This is the sliding tube of a telescope focuser, with 45 mm of travel. Distances run down from its top shoulder when fully in. Ball bearings 4 mm wide touch it at 7 and 35 mm, at +135° and -135°, 28.6 mm from the axis. Opposite, at 0° and 18.5 mm, a 4 mm cross shaft drives it by friction, 28 mm from the axis, pressing with about 250 N. An M4 stop screw at 26 mm and -155° reaches in to a 27.2 mm radius and must end the outward travel. The housing bore is 59.2 mm. Above the shoulder screws an eyepiece clamp with an M55 × 0.75 thread, 7 mm long. Eyepiece barrels of 50.8 mm may reach down inside. The tube must not rotate. Allow for dew and for 3,000 pieces a year.

Rolling contact under 250 N sets the surface, so the tube is turned from 6061 and hard anodised 25 µm, with the thread masked. It is 58 mm outside and 51.4 mm inside, which lets long barrels through.

Bearings and shaft would touch a round tube at points. Milled flats give them lines instead: two tracks 28.6 mm from the axis and a drive flat at 28 mm. The flats also stop the tube from turning. Under the drive flat 2.3 mm of wall remains.

The length below the shoulder is 85 mm. At full travel the lower bearings sit 80 mm down, so they still have 5 mm of tube below them.

A slot 50 mm long and 4.8 mm wide takes the stop screw. Its lower end stops the tube at 45 mm, and its upper end stays 1 mm clear when the tube is in. The slot leaves 0.9 mm of wall, enough because only the screw's side touches it. A relief behind the thread lets the clamp seat on the shoulder.

The model, in OpenSCAD:

```openscad
// Drawtube.

$fn = 96;

FINE = 0.75;
EDGE = 0.5;
RELIEF = 1.3;
STROKE = 45;
BASE_TOP = 100;
BODY_H = 50;
DRAW_D = 58;
DRAW_BORE = 51.4;
DRAW_L = STROKE + 40;
DRAW_FLAT = 28;
TRACK = 28.6;
DRAW_THREAD = [55, 7];
DRAW_OUT = 1;
ROLLER_ANGLES = [135, -135];
STOP_ANGLE = -155;
STOP_Z = 124;
STOP_SLOT = [4.763, 26.6];
CLAMP_Z = BASE_TOP + BODY_H + DRAW_OUT;

SLOT_L = STROKE + 5;
SLOT_Z = STOP_Z - CLAMP_Z - (STROKE - DRAW_OUT) - 2 + SLOT_L / 2; // its lower end meets the M4 stop screw

thread = DRAW_THREAD[0];
length = DRAW_THREAD[1];
outer = DRAW_D / 2;
neck = thread / 2;
bore = DRAW_BORE / 2;
root = (thread - 1.4 * FINE) / 2;

eps = 0.01;

// tube with its threaded neck, corners chamfered
module tube() {
    rotate_extrude($fn = 360)
        polygon([
            [bore + EDGE, -DRAW_L],
            [outer - EDGE, -DRAW_L],
            [outer, -DRAW_L + EDGE],
            [outer, -EDGE],
            [outer - EDGE, 0],
            // thread relief
            [root, 0],
            [root, RELIEF],
            [neck, RELIEF],
            [neck, length - EDGE],
            [neck - EDGE, length],
            [bore + EDGE, length],
            [bore, length - EDGE],
            [bore, -DRAW_L + EDGE],
        ]);
}

// flats for the drive and the rollers
module flats() {
    for (f = [[0, DRAW_FLAT], for (a = ROLLER_ANGLES) [a, TRACK]])
        rotate([0, 0, f[0]])
            translate([f[1], -DRAW_D / 2, -DRAW_L - eps])
                cube([4, DRAW_D, DRAW_L + 2 * eps]);
}

// slot for the stop screw
module slot() {
    rotate([0, 0, STOP_ANGLE])
        translate([STOP_SLOT[1], 0, SLOT_Z])
            hull()
                for (side = [-1, 1])
                    translate([0, 0, side * (SLOT_L - STOP_SLOT[0]) / 2])
                        rotate([0, 90, 0])
                            cylinder(d = STOP_SLOT[0], h = 3);
}

difference() {
    tube();
    flats();
    slot();
}
```
